- Shows from a distance whether a valve is open or closed, by turning a quarter turn behind two opposite windows.
- Datum: the flat face of the box's cover, on the shaft axis.
- Shaft: 9 mm across, ending 31 mm up, with flats 6.5 mm apart from 17 mm up. Over its last 6 mm both flats slope in by 15 degrees, and the tip has a 0.8 mm chamfer.
- The windowed mask over it is a half ball of 19 mm inside radius, centred 15 mm up, on a skirt that widens downward. It also stops the drum from lifting off.
- It must find the shaft by itself when the cover is refitted with drum and mask in place.
- No load but its own weight. 5,000 a year.

What people read is the outside, so the drum fills the mask: a half ball of 18.3 mm radius on a drafted skirt, 0.7 mm clear all round and 1 mm above the cover. It is a red ABS moulding with a 1.5 mm wall. Plain red would look the same at every angle, so two opposite quarters, centred on the sides that the socket's flats face, are pad-printed yellow, in a fixture that locates the drum by those flats: yellow in the windows means open, red means closed. The model leaves the print off.

A central socket reaches down to 17 mm and fits the shaft's two flats. Its round ends flare at 15 degrees to 10.7 mm across, so that the tip enters when play puts the drum off centre. A flare on the flat walls as well can't turn a drum that sits within some 25 degrees of crosswise: the round ends of a tip with a 0.8 mm chamfer meet such a mouth 0.4 mm in and give no turn, so the cover stays up. A valve that has moved a quarter turn while the cover was off brings this about. So the two flat walls have no flare and end in 90-degree points 4.3 mm high, one of them 3 mm above the other. They need a ridge to slide off: on the brief's flat tip, 3.3 mm wide, the lower point still comes to rest within some 28 degrees of crosswise. The shaft's designer is therefore asked to cut the tip to a 90-degree ridge 8.6 mm long, still ending 31 mm up, with its chamfer down to 0.2 mm. The drum meets the brief only with that ridge. The lower point then meets the ridge alone, and as it slides off to either side it turns the drum. Two level points could both slide off on the same side, since the drum has 0.7 mm of play in the mask, and hold it crosswise. The ridge reaches 4.3 mm from the axis, so it still meets the lower point when play puts that wall 4.2 mm out. A printed drum must be tried on the new tip at all angles before the mould is cut.

The socket widens by 1 degree to leave the core. Where the full flats begin, 25 mm up, it is about 0.26 mm loose, so the drum can rock by some 2.4 degrees, which doesn't matter in a quarter turn. A radius of 0.8 mm eases the socket's root. The floor's is only 0.2 mm, since 0.8 mm there would catch the ends of the ridge and hold the drum up by some 0.2 mm.

The model, in FreeCAD:

```python
"""Indicator drum; the yellow sectors that show the valve open are printed on, and left off."""

from math import cos, radians, sin, tan

import FreeCAD as App
import Part
from FreeCAD import Vector

BOSS_TOP = 35.5
SHAFT_D = 9
DRUM_FILLET = 0.8
FLOOR_FILLET = 0.2  # clears the ends of the shaft's ridge
DRUM_Z = BOSS_TOP + 17
DRUM_AF = 6.5
DRUM_GRIP = 14
FLARE_L = 2.5
WEDGE = 15
POINT_H = 4.3  # also half the point's width
DOME_C = 15


def polar(r, a):
    return r * cos(a), r * sin(a)


def drafted(d, af, z, height, angle):
    """A round bar with two flats, narrowing by the angle from z on; a negative height goes down."""
    grow = -abs(height) * tan(radians(angle))
    cone = Part.makeCone(d / 2, d / 2 + grow, abs(height), Vector(0, 0, z), Vector(0, 0, height))
    x1, x2 = af / 2, af / 2 + grow
    outline = Part.makePolygon([
        Vector(-x1, -d, z),
        Vector(x1, -d, z),
        Vector(x2, -d, z + height),
        Vector(-x2, -d, z + height),
        Vector(-x1, -d, z),
    ])
    return cone.common(Part.Face(outline).extrude(Vector(0, 2 * d, 0)))


def keyed_socket(d, af, top, depth):
    """A moulded socket for a shaft with two flats: a straight land above a drafted lead-in."""
    z = top - 2.8
    land = Part.makeCylinder(d / 2, 2.8, Vector(0, 0, z))
    land = land.common(Part.makeBox(af, 2 * d, 2.8, Vector(-af / 2, -d, z)))
    rim = [e for e in land.Edges if e.CenterOfMass.z > top - 0.01]
    land = land.makeFillet(FLOOR_FILLET, rim)
    return land, drafted(d, af, z, 2.8 - depth, -1)


SHAFT_TOP = DRUM_Z + DRUM_GRIP


def bell(r, angle=2):
    """A half ball on a drafted skirt."""
    x, z = polar(r, radians(angle))
    edge = Vector(x, 0, DOME_C + z)
    x, z = polar(r, radians(45))
    middle = Vector(x, 0, DOME_C + z)
    top = Vector(0, 0, DOME_C + r)
    foot = Vector(edge.x + edge.z * tan(radians(angle)), 0, 0)
    outline = Part.Wire([
        Part.makeLine(top, Vector(0, 0, 0)),
        Part.makeLine(Vector(0, 0, 0), foot),
        Part.makeLine(foot, edge),
        Part.Arc(edge, middle, top).toShape(),
    ])
    return Part.Face(outline).revolve(Vector(0, 0, 0), Vector(0, 0, 1), 360)


DRUM_R = 18.3
DRUM_IN = 16.8

seat, floor = DRUM_Z - BOSS_TOP, SHAFT_TOP - BOSS_TOP

# hollow, but for a socket on the shaft's flats
hollow = bell(DRUM_IN).cut(drafted(SHAFT_D + 3.6, DRUM_AF + 3.6, seat, DRUM_R, -0.5))
root = [e for e in hollow.Edges if floor - 2 < e.CenterOfMass.z < floor + 2]
hollow = hollow.makeFillet(DRUM_FILLET, root)

drum = bell(DRUM_R).cut(hollow)
for tool in keyed_socket(SHAFT_D + 0.15, DRUM_AF + 0.15, floor, DRUM_GRIP):
    drum = drum.cut(tool)
# only the socket's round ends flare
drum = drum.cut(drafted(SHAFT_D + 0.4, DRUM_AF - 0.9, seat + FLARE_L, -FLARE_L, -WEDGE))

# each flat wall ends in a point that slides off the shaft's ridge, one point before the other
for side, tip in ((1, seat + 0.2), (-1, seat + 3.2)):
    outline = Part.makePolygon([
        Vector(0, -POINT_H - 0.2, seat - 1),
        Vector(0, -POINT_H, tip + POINT_H),
        Vector(0, 0, tip),
        Vector(0, POINT_H, tip + POINT_H),
        Vector(0, POINT_H + 0.2, seat - 1),
        Vector(0, -POINT_H - 0.2, seat - 1),
    ])
    drum = drum.cut(Part.Face(outline).extrude(Vector(side * SHAFT_D, 0, 0)))

# the skirt ends at z = 1
drum = drum.cut(Part.makeCylinder(2 * DRUM_R, 2, Vector(0, 0, -1)))

result = drum
Part.show(result)
```
